A propeller motor sits at the rear of a foam pylon on our model airplane. Its mount has to hold the thrust line true, although everything round it is foam.

Datum is the motor's front face, on the shaft's axis. The motor has a base of 24 mm with four M3 holes, 3.5 mm deep, on a 16 mm circle, and M3 × 5 screws. Its three leads leave below, 9.8 mm from the axis, and end in 3 mm connectors that must pass through. Leads and cooling air arrive from ahead. Round the axis there is room for 32 mm across. Foam, split on the vertical centre plane, lies 14 to 37 mm below the axis from 24 to 48 mm ahead; it runs on toward the motor, with an underside that slopes up, and ends 5 mm ahead.

A cowl is tied on by a 1.7 × 8 screw from each side, 15 mm ahead of the datum. The cowl's bosses end 13.4 mm from the axis and are 2 mm thick under the screw heads. Thrust is 3 N, torque 0.05 N·m, and the motor runs warm. 20,000 a year.

Foam can't hold an angle on a short seat, so the mount grips it over a length. It is a cup with a keel, moulded in glass-filled nylon, which stays stiff beside a warm motor.

The cup is 28 mm across and 26 mm long, open to the front for air and leads. Its floor is 2 mm thick, so the M3 × 5 screws enter the motor by 3 mm and can't bottom. Two slots in the floor, 6.4 × 3.3 mm, pass the 3 mm connectors and the air.

The keel runs 45 mm ahead and down to 33 mm below the axis, and is glued between the two foam halves. It offers about 500 mm² on each side. It is 2.1 mm thick at the motor and thins forward with the draft.

The cup's sides are flattened where the cowl's bosses bear. Inside, two ribs give the screws about 6 mm of thread. Their pilot holes are cored by slide pins; all else draws along the shaft.

CAD program (build123d, mm):

```python
"""Motor mount. A cup with a keel, glued between the shells; the motor's leads and cooling air pass through its two windows."""

import math
from build123d import *

SIDES = (-1, 1)  # port, starboard
MOTOR_CROSS = 16
MOUNT_D, MOUNT_L, MOUNT_WALL, MOUNT_FLOOR, MOUNT_FLAT, MOUNT_DRAFT, PHASE_R = 28, 26, 1.6, 2, 13.6, 0.6, 9.8
MOUNT_KEEL, MOUNT_KEEL_T = [(0, -13), (0, -15.5), (-10, -17), (-24, -33), (-45, -32), (-45, -18), (-25, -17), (-25, -13)], 2.1  # aft and up from the motor's foot; glued between the shells, it sets the thrust line
MOUNT_SCREW_Z = 15
MOUNT_RIB_W = 3.8
MOUNT_RIB_R = 7.1
BULLET_D = 3
SMALL_PILOT = 1.35


def outline(points, radius=0):
    """A polygon, with round corners."""
    face = Face(Wire.make_polygon([(*p, 0) for p in points]))
    face = face if face.normal_at().Z > 0 else Face(Wire.make_polygon([(*p, 0) for p in points[::-1]]))
    return face.fillet_2d(radius, face.vertices()) if radius else face


def prism(face, plane, depth, draft=0):
    """The face laid on a plane and drawn out along its normal, narrowing by the draft."""
    edges = face.edges()
    if draft and len(edges) == 1:
        r = edges[0].radius
        return plane * Solid.make_cone(r, r - depth * math.tan(math.radians(draft)), depth, Plane(edges[0].arc_center))
    return plane * (Solid.extrude_taper(face, (0, 0, depth), draft) if draft else Solid.extrude(face, (0, 0, depth)))


def slab(x0, x1, y0, y1, radius=0):
    return outline([(x0, y0), (x1, y0), (x1, y1), (x0, y1)], radius)


def disc(x, y, d):
    return Face(Wire.make_circle(d / 2, Plane((x, y, 0))))


def up_from(z):
    return Plane.XY.offset(z)


def column(face, z0, z1, draft=0):
    """The face drawn from height z0 to z1, up or down, narrowing by the draft."""
    if z1 > z0:
        return prism(face, up_from(z0), z1 - z0, draft)
    return prism(face, up_from(-z0), z0 - z1, draft).mirror(Plane.XY)


def rod(start, way, d, length):
    return Solid.make_cylinder(d / 2, length, Plane(start, z_dir=way))


def mount_keel(grow=0):
    """The motor mount's keel. X points to starboard, Y up and Z aft; Z = 0 is the motor's front face."""
    side = outline(MOUNT_KEEL)
    side = Face(side.outer_wire().offset_2d(grow, Kind.INTERSECTION)) if grow else side
    thick = column(slab(-MOUNT_KEEL_T / 2 - grow, MOUNT_KEEL_T / 2 + grow, -40, 0), 0, -50, MOUNT_DRAFT)
    return prism(side, Plane((2, 0, 0), (0, 0, 1), (-1, 0, 0)), 4) & thick


MOTOR_HOLES = [(i * MOTOR_CROSS / 8**0.5, k * MOTOR_CROSS / 8**0.5) for i in SIDES for k in SIDES]


def mount_pilots():
    return [rod((way * (MOUNT_RIB_R - 0.2), 0, -MOUNT_SCREW_Z), (way, 0, 0), SMALL_PILOT, 40) for way in SIDES]


room = column(disc(0, 0, MOUNT_D - 2 * MOUNT_WALL), -MOUNT_L, -MOUNT_FLOOR, MOUNT_DRAFT)
with BuildPart() as mount:
    add(column(disc(0, 0, MOUNT_D), 0, -MOUNT_L, MOUNT_DRAFT))
    add(column(slab(-MOUNT_FLAT, MOUNT_FLAT, -MOUNT_D, MOUNT_D), 0, -MOUNT_L, MOUNT_DRAFT), mode=Mode.INTERSECT)
    chamfer(mount.faces().sort_by(Axis.Z)[0].edges(), 0.3)
    add(mount_keel())
    add(room.fillet(0.5, room.edges().group_by(Axis.Z)[-1]), mode=Mode.SUBTRACT)
    add([column(slab(*sorted((way * MOUNT_RIB_R, way * (MOUNT_FLAT - 0.6))), -MOUNT_RIB_W / 2, MOUNT_RIB_W / 2), -MOUNT_FLOOR, -MOUNT_SCREW_Z - 3, MOUNT_DRAFT) for way in SIDES])
    with BuildSketch():
        add([disc(0, 0, 6.5), *(disc(x, y, 3.3) for x, y in MOTOR_HOLES)])
        with PolarLocations(PHASE_R, 2, 90):
            SlotOverall(6.4, BULLET_D + 0.3, rotation=90)
    extrude(amount=-MOUNT_FLOOR, mode=Mode.SUBTRACT)
    add(mount_pilots(), mode=Mode.SUBTRACT)

result = mount.part
```
